One copper bar of a 690 V busway needs insulation that still separates the phases after 180 minutes at 950 °C. 6,000 are needed a year.

Positions are from the bar's mid-length.
- The bar is 120 x 5 with round edges, 1960 long. It is cranked 17 sideways at 30° between x = 890 and 925 at each end.
- Each edge has a scallop of radius 25, 8 deep, at mid-length. A ceramic stop lies in it, 2 from the copper.
- Up to x = ±855 the insulated flats are clamped hard against their neighbours, and the bar's heat leaves through them.
- From there outward the bars keep the same spacing up to the cranks, but 0.5 of sealant must fit between neighbours.
- The joint pack grips the last 45 of each end, which stays bare.

Organic film would melt and leave the clamped stack loose, so the insulation is glass-backed mica tape, wound on the bar, sealed with silicone resin and hot-pressed to size. Tape also follows the scallops and the cranks, which a stiff sleeve could not.

In the clamped length it is 1.25 thick, thirteen layers, so two neighbours put 2.5 of mica between phases. More would hold back the bar's heat. In the scallops the same thickness leaves 0.75 to the stop.

From x = ±855 outward it drops to 1.0, ten layers. Two wraps that are each 0.25 thinner open the 0.5 for sealant. It ends 52 from each tip, at x = ±928: beyond the crank, and 7 short of the contact face. The electrical and fire withstand are still to be tested.

The part in build123d (millimetres):

```python
"""Mica wrap L1."""

from math import radians, tan
from build123d import *

LENGTH = 1960  # over the tips; the joint pack makes it 2000
HOUSING_LENGTH = 1770
BAR_HEIGHT = 120  # centred in the housing
BAR_THICKNESS = 5
EARTH_THICKNESS = 2.5
TIP_PITCH = 16
TIP_BARE = 52
CRANK_X = 893
CRANK_RADIUS = 8  # inside
CRANK_ANGLE = {"L1": 30, "L2": 18, "N": 18, "PE": 30}  # L3 runs straight
EARTH_SLOT = TIP_PITCH - BAR_THICKNESS  # between earth tip and N
WRAP = 1.25  # thirteen layers of mica
END_WRAP = 1  # ten layers from the end seals outward, which leaves 0.5 for silicone between neighbours
PHASES = ("N", "L3", "L2", "L1")
STACK_PITCH = BAR_THICKNESS + 2 * WRAP
PACKER = 1
ROOM_WIDTH = EARTH_THICKNESS + len(PHASES) * STACK_PITCH + 2 * PACKER
EARTH_Y = (EARTH_THICKNESS - ROOM_WIDTH) / 2
STACK_Y = EARTH_THICKNESS / 2  # middle of the four live bars
BAR_Y = {name: STACK_Y + (k - 1.5) * STACK_PITCH for k, name in enumerate(PHASES)}
CRANK = {name: (k - PHASES.index("L3")) * (TIP_PITCH - STACK_PITCH) for k, name in enumerate(PHASES)}
EARTH_TIP_Y = BAR_Y["N"] + CRANK["N"] - EARTH_SLOT - (BAR_THICKNESS + EARTH_THICKNESS) / 2
CRANK["PE"] = EARTH_TIP_Y - EARTH_Y
END_SEAL_DEPTH = 30  # inside the housing
CLAMPED_LENGTH = HOUSING_LENGTH - 2 * END_SEAL_DEPTH
SCALLOP_RADIUS = 25  # gentle enough for the tape to follow
SCALLOP_DEPTH = 8  # leaves 520 mm2
SCALLOP_CHAMFER = 1
SCALLOP_Z = BAR_HEIGHT / 2 - SCALLOP_DEPTH + SCALLOP_RADIUS


def bar_path(name, length):
    """The middle line of a conductor: straight through the housing, cranked out to its tip at both ends."""
    end, crank = length / 2, CRANK[name]
    with BuildLine() as path:
        if crank:
            knee = CRANK_X + abs(crank) / tan(radians(CRANK_ANGLE[name]))
            radius = CRANK_RADIUS + (EARTH_THICKNESS if name == "PE" else BAR_THICKNESS) / 2
            FilletPolyline((-end, crank), (-knee, crank), (-CRANK_X, 0), (CRANK_X, 0), (knee, crank), (end, crank), radius=radius)
        else:
            Line((-end, 0), (end, 0))
    return path.wire()


def scallops(wrap=0):
    """What both scallops and their chamfers take off a live bar, or off a bar with a wrap of that thickness."""
    face, wall, bevel = BAR_THICKNESS / 2 + wrap, SCALLOP_Z - SCALLOP_RADIUS + wrap, SCALLOP_CHAMFER + wrap / 2
    with BuildPart() as room:
        with BuildSketch(Plane.YZ):
            Polygon((-face, SCALLOP_Z), (-face, wall - bevel), (bevel - face, wall), (face - bevel, wall), (face, wall - bevel), (face, SCALLOP_Z), align=None)
        revolve(axis=Axis((0, 0, SCALLOP_Z), (0, 1, 0)))
        mirror(about=Plane.XY)
    return room.part


name = "L1"

length = LENGTH - 2 * TIP_BARE
path, bare_seats, wrapped_seats = bar_path(name, length), scallops(), scallops(WRAP)
with BuildPart() as wrap:
    with BuildSketch(Plane.YZ):
        SlotOverall(BAR_HEIGHT + WRAP, BAR_THICKNESS + WRAP, rotation=90)
    extrude(amount=SCALLOP_RADIUS, both=True)
    add(bare_seats, mode=Mode.INTERSECT)
    with BuildSketch(Plane.YZ.offset(-length / 2)):
        with Locations((CRANK[name], 0)):
            SlotOverall(BAR_HEIGHT + 2 * END_WRAP, BAR_THICKNESS + 2 * END_WRAP, rotation=90)
            SlotOverall(BAR_HEIGHT, BAR_THICKNESS, rotation=90, mode=Mode.SUBTRACT)
    sweep(path=path)
    with BuildSketch(Plane.YZ):
        SlotOverall(BAR_HEIGHT + 2 * WRAP, STACK_PITCH, rotation=90)
        SlotOverall(BAR_HEIGHT + END_WRAP, BAR_THICKNESS + END_WRAP, rotation=90, mode=Mode.SUBTRACT)
    extrude(amount=CLAMPED_LENGTH / 2, both=True)
    add(wrapped_seats, mode=Mode.SUBTRACT)

result = wrap.part
```
